We need the post that carries the upper end of a doner spit. We build 200 machines a year, with one post in each.

Take the centre of its foot, on top of the steel base plate, as the datum. Two 38.1 mm square braces butt against its front and rear faces, centred 19 mm up. On the left, a cabinet wall stands 22.7 mm from the axis and is held to the post by M4 screws at heights of 86, 166 and 883 mm. On the right, keep within 30 mm of the axis.

A cap plate is welded on top. Its underside crosses the axis at 1,110 mm and falls 30° to the rear.

The spit can push with 150 N in any horizontal direction, 1,114 mm up, 225 mm to the right and 361 mm forward of the axis. Expect fat, heat and nightly washing.

A long post with a sideways load at its top needs a closed section, which also resists the twist from the offset spit. I use 44.45 mm square stainless 304 tube with a 2 mm wall. It fits beside the cabinet and welds directly to base, braces and cap.

The braces end 38 mm up, so the bending moment there is 150 × 1.076 = 161 N m. Over a section modulus of 4,600 mm³ that is 35 MPa when the spit pushes square to a wall. A diagonal push gives √2 times as much at a corner, about 50 MPa, still well below the 205 MPa at which 304 yields. The post itself bends about 3.2 mm at the load's height; twist and the base add to that.

The tube is sawn square at the foot and at 30° on top, so the cap lies flat on all four walls. A 2 mm wall would give an M4 screw fewer than three turns, so the left wall has three 6 mm holes for blind rivet nuts.

The model, in CadQuery:

```python
"""Mast."""

import math
import cadquery as cq

PLATE = 6.35
TUBE_WALL = 2
RIVET_HOLE = 6
FOOT_H = 8
BASE_TOP = FOOT_H + PLATE
HOLDER_Z, HOLDER_BEND_Y, HOLDER_SLOPE = 1150, 630, 30
MAST, MAST_Y = 44.45, 662
MAST_RISE = math.tan(math.radians(HOLDER_SLOPE))
MAST_TOP = HOLDER_Z - (MAST_Y - HOLDER_BEND_Y) * MAST_RISE
MAST_END = MAST_TOP - PLATE / math.cos(math.radians(HOLDER_SLOPE))
MAST_RIVETS = [(0, z - BASE_TOP) for z in (100, 180, 897)]

# A length of box section along z
mast = (
    cq.Workplane("XY")
    .rect(MAST, MAST)
    .extrude(MAST_END)
    .edges("|Z")
    .fillet(2)
    .cut(cq.Workplane("XY").rect(MAST - 2 * TUBE_WALL, MAST - 2 * TUBE_WALL).extrude(MAST_END))
)

# Saws off the top along the slope of the holder
length = MAST_END - BASE_TOP
mitre = (
    cq.Workplane("YZ")
    .polyline([
        (-MAST, length + MAST * MAST_RISE),
        (MAST, length - MAST * MAST_RISE),
        (MAST, MAST_END + MAST),
        (-MAST, MAST_END + MAST),
    ])
    .close()
    .extrude(MAST, both=True)
)
mast = mast.cut(mitre)

# Rivet holes through the wall at -x
holes = (
    cq.Workplane("YZ", origin=(-MAST / 2, 0, 0))
    .pushPoints(MAST_RIVETS)
    .circle(RIVET_HOLE / 2)
    .extrude(TUBE_WALL)
)
mast = mast.cut(holes)

result = mast
```
